This gear takes the drive from a small motor's pinion to the next wheel, inside a toy truck's greased, closed gear case. Heights are in mm from the face of the gear plate.
- Turns on a fixed steel pin ø1.5, between the plate at 0 and a case boss ø3.5 at 7.9.
- Driven by an acetal pinion: 10 teeth, module 0.5, 20 degrees, shift +0.2, 11 mm away, teeth from 0.3 to 4.8. Reduction 3.4:1.
- Drives an acetal wheel: 32 teeth, module 0.5, shift −0.2, 11 mm away, teeth from 2.4 to 4.5. Reduction 2.67:1.
- That wheel's hub, ø3.55, fills the space below its teeth.
- Motor: 10,000 rpm free, 2.4 mN m stalled.
- Production: 60,000 a year, two in each truck.

Both neighbours are acetal, so this one is nylon, PA6, to avoid a like pair. The ratios and centres give 34 teeth on the wheel and 12 on the small end, moulded as one.

The wheel is 1.6 wide, from 0.3 to 1.9. That leaves 0.5 under the next wheel, and its tip radius of 8.93 passes the neighbour's hub with 11 − 8.93 − 1.78 = 0.3 to spare.

The small teeth run on to 7.7, so they double as the hub and give a long bearing. Bore 1.65 on the 1.5 pin, chamfered at both ends; end float is 0.3.

At stall the small teeth carry 2.4 × 3.4 × 0.92 / 3 = 2.5 N. Over a 2.1 face, with a form factor of 0.3, that is 8 MPa. Three pin gates sit on the small end, on a ø4.2 circle between the case boss, ø3.5, and the tooth roots, ø4.9, so no tooth carries a gate mark and none rubs on the boss.

The part in CadQuery (millimetres):

```python
"""First gear. z = 0 is the seam of the case; the gear plate's face, from which the brief measures, is at z = 16.6."""

import math
import cadquery as cq

LEAD_IN = 0.3
GEAR_PLATE_Z = 15
GEAR_PLATE_T = 1.6
FINE = 0.5  # module of the gears inside
STAGES = [(10, 34), (12, 32), (12, 36)]  # teeth of pinion and wheel, from the motor on
ADDENDUM, DEDENDUM, SHIFT, BACKLASH = 1.05, 1.3, 0.2, 0.2  # in modules; the long teeth stay in contact 0.25 further apart
GEAR_LEVELS = [(16.9, 18.5), (19, 21.1), (21.6, 24.2)]  # faces of the three wheels
GEAR_END = 24.5
GEAR_BORE = 1.65
RUN = 0.2


def gear_outline(module, teeth, shift, z):
    """Involute teeth of 20 degrees, drawn at height z; a tooth points along x."""
    pressure = math.radians(20)
    radius = module * teeth / 2
    base, tip, root = radius * math.cos(pressure), radius + module * (ADDENDUM + shift), radius - module * (DEDENDUM - shift)
    involute = lambda angle: math.tan(angle) - angle
    half = lambda r: (math.pi / 2 + 2 * shift * math.tan(pressure) - BACKLASH / 2) / teeth + involute(pressure) - involute(math.acos(min(base / r, 1)))
    point = lambda r, angle: (r * math.cos(angle), r * math.sin(angle))
    start, step = max(base, root), 2 * math.pi / teeth
    middle = (start + tip) / 2
    wheel = cq.Workplane("XY", origin=(0, 0, z)).moveTo(*point(root, -half(start)))
    for k in range(teeth):
        if k > 0:
            wheel = wheel.lineTo(*point(root, k * step - half(start)))
        if root < start:
            wheel = wheel.lineTo(*point(start, k * step - half(start)))
        wheel = (
            wheel.threePointArc(point(middle, k * step - half(middle)), point(tip, k * step - half(tip)))
            .lineTo(*point(tip, k * step + half(tip)))
            .threePointArc(point(middle, k * step + half(middle)), point(start, k * step + half(start)))
        )
        if root < start:
            wheel = wheel.lineTo(*point(root, k * step + half(start)))
    return wheel.close()


stage = 0

low, high = GEAR_LEVELS[stage]
start, end = GEAR_PLATE_Z + GEAR_PLATE_T + RUN / 2, GEAR_END - RUN

wheel = gear_outline(FINE, STAGES[stage][1], -SHIFT, low).extrude(high - low)
pinion = gear_outline(FINE, STAGES[stage + 1][0], SHIFT, high).extrude(end - high)
# the hub runs between the gear plate and the shell's boss
hub = cq.Workplane("XY", origin=(0, 0, start)).circle(GEAR_BORE / 2 + 0.95).extrude(low - start)
bore = cq.Workplane("XY", origin=(0, 0, start - 1)).circle(GEAR_BORE / 2).extrude(end - start + 2)

result = (
    wheel.union(pinion)
    .union(hub)
    .cut(bore)
    .faces("<Z or >Z")
    .edges(cq.selectors.RadiusNthSelector(0))
    .chamfer(LEAD_IN)
)
```
